In a vane air actuator, each end of the chamber has a bearing just behind the floor. A ring must cover it and complete the floor round the shaft. We need 4,000 a year, two for each actuator.

Measure depths from the floor. The aluminium housing has an 18 H7 seat, 1.1 deep, with a shoulder from Ø16.4 outwards; the bearing starts at 1.3. A shaft shoulder of Ø9.6 turns in the middle. A rubber bead on the Ø12 hub presses on the ring and rubs as it turns, and two rubber lips sweep across the joint between ring and floor, so that joint must be flush within 0.02 and have no gap.

At proof, 1.5 MPa acts on the face outside the hub. The air is dry, but units may stand idle for weeks.

Rubber rubs on this face and the unit may stand idle, so I want a surface that neither rusts nor needs a coating that would change its size: stainless 304. It is turned from bar and parted off, and both faces are ground to bring it to 1.1 mm, flush with the floor.

It is held by its fit alone. The rim is 18.033 to 18.051, which is 0.015 to 0.051 tight in the H7 seat. Air pushes it onto its shoulder, with 1.5 × π × (9² − 6²) = 212 N at proof.

The lead-in chamfer, 0.3 long and 0.2 wide, is on the back only. On the front it would leave a groove under the lips, and air would pass through it.

The 9.8 bore clears the shaft's shoulder by 0.1 all round, and leaves a band 1.1 mm wide under the hub for the bead. The back stays 0.2 off the bearing.

CAD program (CadQuery, mm):

```python
"""Backup ring."""

import cadquery as cq

EDGE = 0.3
LEAD_W = 0.2
BACKUP_ID = 9.8
BACKUP_SEAT_D = 18  # H7
BACKUP_OD = BACKUP_SEAT_D + 0.04
BACKUP_T = 1.1  # ground, flush with the floor within 0.02

# It covers the bearing and backs the hub's rubber; its face at z = 0 is part of the floor
ring = (
    cq.Workplane("XZ")
    .polyline(
        [
            (BACKUP_ID / 2, 0),
            (BACKUP_OD / 2, 0),
            (BACKUP_OD / 2, BACKUP_T - EDGE),
            (BACKUP_OD / 2 - LEAD_W, BACKUP_T),
            (BACKUP_ID / 2, BACKUP_T),
        ]
    )
    .close()
    .revolve(360, (0, 0, 0), (0, 1, 0))
)

result = ring
```
